This is the rotor shaft of a 12 V motor that runs at 5,300 rpm and passes 16 mNm from its coil plate to a pinion. From the pinion end, the shaft carries the pinion (2.99 mm bore) at 0 to 4 mm and a size 2.3 retaining clip, 0.6 mm thick, at 4.3 mm. A loose collar (3.02 mm bore) fills the 7.8 mm from the clip to the first bearing, at 4.9 to 12.7 mm. Two 3 mm bore ball bearings follow at 12.7 to 15.7 and 31.7 to 34.7 mm. A plastic coil plate is moulded round the shaft from 34.7 to 45.5 mm and must not slip. An encoder hub (2.99 mm bore) occupies 54.9 to 59.4 mm, and the shaft must not stand out behind it. Both bearings slide on from the pinion end.

Apart from the clip, every piece on this shaft fits a 3 mm diameter, so I keep one diameter from end to end. It can then be ground in one pass to h5. Stainless 420 is turned, hardened and ground, which gives the bearings and presses a hard, true surface.

The length is 59 mm, which ends 0.4 mm inside the encoder hub. Both ends have 0.3 mm chamfers to lead into the pressed parts.

The clip's groove is 2.3 mm across and 0.65 mm wide. It is the thinnest section in the torque path, but 16 mNm causes only about 7 MPa of shear there.

A flat 0.4 mm deep and 4 mm long sits at 38.1 to 42.1 mm, wholly inside the moulded plate. The plastic fills it and locks against turning and sliding.

The part in OpenSCAD (millimetres):

```openscad
// Motor shaft.

$fn = 96;

EDGE = 0.3;
PLAY = 0.05;
PLATE_T = 2.4;
PLATE_SPIGOT = 3.5;
TUBE_L = 27;
TUBE_NOSE = 4.5;
FAST_SEAT_Z = 5;
SHAFT_D = 3;
TUBE_X = PLATE_T + PLATE_SPIGOT - TUBE_NOSE;
TUBE_END_X = TUBE_X + TUBE_L;
SHAFT_X = -6.3;
SHAFT_L = 59;
KEY_L = 4;
KEY_DEPTH = 0.4;  // the key flat locks the coil plate
COLLAR_L = 7.8;
ROTOR_GROOVE = 2.3;
ROTOR_CLIP_T = 0.6;
CORE_L = 10.8;
KEY_Z = TUBE_END_X + CORE_L / 2 - SHAFT_X;
ROTOR_GROOVE_Z = TUBE_X + FAST_SEAT_Z - COLLAR_L - ROTOR_CLIP_T - SHAFT_X;

// A turned diameter from z0 to z1, with both ends chamfered.
module round_step(d, z0, z1, edge) {
    rotate_extrude()
        polygon([
            [0, z0],
            [d / 2 - edge, z0],
            [d / 2, z0 + edge],
            [d / 2, z1 - edge],
            [d / 2 - edge, z1],
            [0, z1]
        ]);
}

// Takes off all that lies outside a diameter, from z0 to z1.
module turn_down(d, z0, z1) {
    translate([0, 0, z0])
        linear_extrude(z1 - z0)
            difference() {
                circle(d = SHAFT_D + 1);
                circle(d = d);
            }
}

difference() {
    round_step(SHAFT_D, 0, SHAFT_L, EDGE);
    turn_down(ROTOR_GROOVE, ROTOR_GROOVE_Z, ROTOR_GROOVE_Z + ROTOR_CLIP_T + PLAY);
    translate([SHAFT_D / 2, 0, KEY_Z])
        cube([2 * KEY_DEPTH, SHAFT_D, KEY_L], center = true);
}
```
